Below a drone's spray tank, a pump, flow meter and hose tee, 0.45 kg together, hang from this piece between two 16 mm rails whose inner faces are 152 mm apart. Taking the middle of its underside as datum, with x along the rails, M4 bolts cross the rails at x = ±28, 16 mm up; the pump needs M4 holes at (−2, ±18) and (32, ±18), the meter M3 at (±8, 43) and the tee M3 at (35, −43), while the tank's floor lies 24 mm up and a sump begins at x = 53. A 3 g landing brings 13 N, leaks and rinse water run over it, and 200 are needed a year.

A flat floor with two upright sides reaches both rails and hangs the pump below them. That is one laser-cut blank with two bends, which suits 200 a year without a tool. I choose 5052-H32, which bends without cracking and resists wet chemicals, and anodise it.

The sheet is 1.52 mm, ample for 13 N, with a 2 mm inside bend radius. The sides stand 152 mm apart outside, flat against the rails. They rise 23 mm, which leaves 7 mm above the bolts' centres and 1 mm under the tank.

At 84 mm long it ends 11 mm short of the sump, and its open ends let a hand bring in the nuts. The top corners are rounded to 4 mm. The floor also has a slot of 46 x 28 mm.

The model, in CadQuery:

```python
"""Pump tray."""

import cadquery as cq

CLEAR = {3: 3.4, 4: 4.5, 5: 5.5}  # ISO 273, medium
LEG_Y = 108
BAR_D = 16
RAIL_Z = 100
LEG_COLLAR_FLAT = 13
EYE_L = 22
RAIL_Y = LEG_Y - LEG_COLLAR_FLAT - EYE_L / 2
TRAY_Z = 84
TRAY_L = 84
TRAY_T = 1.52
TRAY_BEND = 2
TRAY_RISE = 23
TRAY_W = 2 * RAIL_Y - BAR_D
TRAY_BOLT_X, TRAY_ROUND = 28, 4
PUMP_FEET = [(x, sy * 18) for x in (-2, 32) for sy in (1, -1)]
PORT_SIDE = 43
METER_X = 0
METER_SCREW = 8
TEE_X = 35

METER_SCREWS = [(METER_X + s * METER_SCREW, PORT_SIDE) for s in (1, -1)]
TEE_SCREW = (TEE_X, -PORT_SIDE)
TRAY_WINDOW = (46, 28)

inside = (
    cq.Workplane("XY", origin=(0, 0, TRAY_T))
    .box(TRAY_L, TRAY_W - 2 * TRAY_T, TRAY_RISE, centered=(True, True, False))
    .edges("|X and <Z")
    .fillet(TRAY_BEND)
)
tray = (
    cq.Workplane("XY")
    .box(TRAY_L, TRAY_W, TRAY_RISE, centered=(True, True, False))
    .edges("|X and <Z")
    .fillet(TRAY_BEND + TRAY_T)
    .cut(inside)
    .edges("|Y and >Z")
    .fillet(TRAY_ROUND)
)

tray = (
    tray.copyWorkplane(cq.Workplane("XY"))
    .pushPoints(PUMP_FEET)
    .circle(CLEAR[4] / 2)
    .extrude(TRAY_T, combine="cut")
    .copyWorkplane(cq.Workplane("XY"))
    .pushPoints([*METER_SCREWS, TEE_SCREW])
    .circle(CLEAR[3] / 2)
    .extrude(TRAY_T, combine="cut")
    .copyWorkplane(cq.Workplane("XY"))
    .pushPoints([(0, -PORT_SIDE - 4)])
    .slot2D(*TRAY_WINDOW)
    .extrude(TRAY_T, combine="cut")
    .copyWorkplane(cq.Workplane("XZ"))
    .pushPoints([(s * TRAY_BOLT_X, RAIL_Z - TRAY_Z) for s in (1, -1)])
    .circle(CLEAR[4] / 2)
    .extrude(TRAY_W, both=True, combine="cut")
)

result = tray
```
